Leads must pass through the middle of a robot wrist joint without touching the spinning motor shaft, and an encoder at the rear must read the angle of the output at the front. One tube does both.

- Front: fixed in the output flange, in a 13.97 mm bore 5.5 mm deep. Datum: the bottom of that bore.
- Motor shaft round the tube: 15 mm bore, from 6.5 to 91.2 mm, up to 3,030 rpm.
- Rear: the encoder's ring, 14.05 mm bore, held by a set screw, from 93.8 to 99.5 mm. Its tether can push sideways with 2.5 N.
- A power plug of 5.2 × 10.2 mm is drawn through during assembly.
- No sharp edge may meet the leads.
- 9,000 a year.

The plug's diagonal is 11.4 mm, so the bore is 12 mm. The motor shaft's bore is 15 mm, so a 14 mm outside leaves 0.5 mm all round. That fixes the wall at 1 mm.

This is enough. The tube stands 94 mm out of its seat, and 2.5 N at the end bends it by 2.5 × 94³ / (3 × 69,000 × 868) = 0.01 mm, far less than the gap to the shaft.

Drawn 6061-T6 tube already has nearly this section. It is cut to 99.45 mm, chamfered inside and out at both ends for the leads and for pressing in, and ground outside. Grinding gives the 0.03 mm press fit in the flange and a true seat for the encoder ring. Retaining compound backs up the short press seat. The tube is anodised black.

The model, in CadQuery:

```python
"""Small cable tube. z = 0 is the axis of the joint's side port; the bottom of the flange's bore, where the tube starts, is at z = -59.85."""

import cadquery as cq

LEAD_IN = 0.5

lip = 58.85  # port axis to the output end
board_z = 7.5

CABLE_TUBE = (14, 12)  # a power plug passes through it
BOARD_POST = 15
BOARD = 1.6
CARRIER = 3
ENCODER_HEIGHT = 7
ENCODER_HUB = 6
ENCODER_BOSS = 0.5
REAR_POST = 14

flange_floor = -lip - 2.5
board_top = board_z + BOARD
carrier_z = board_top + BOARD_POST
reader_z = carrier_z + CARRIER
rear_z = reader_z + REAR_POST
encoder_z = rear_z - ENCODER_BOSS - ENCODER_HEIGHT
tube_end = encoder_z + ENCODER_HUB

outer, inner = CABLE_TUBE
start = flange_floor + 1.5

result = (
    cq.Workplane("XY", origin=(0, 0, start))
    .circle(outer / 2)
    .circle(inner / 2)
    .extrude(tube_end - start)
    .edges("%CIRCLE")
    .edges(cq.selectors.RadiusNthSelector(0))
    .chamfer(LEAD_IN)
    .edges("%CIRCLE")
    .edges(cq.selectors.RadiusNthSelector(-1))
    .chamfer(0.3)
)
```
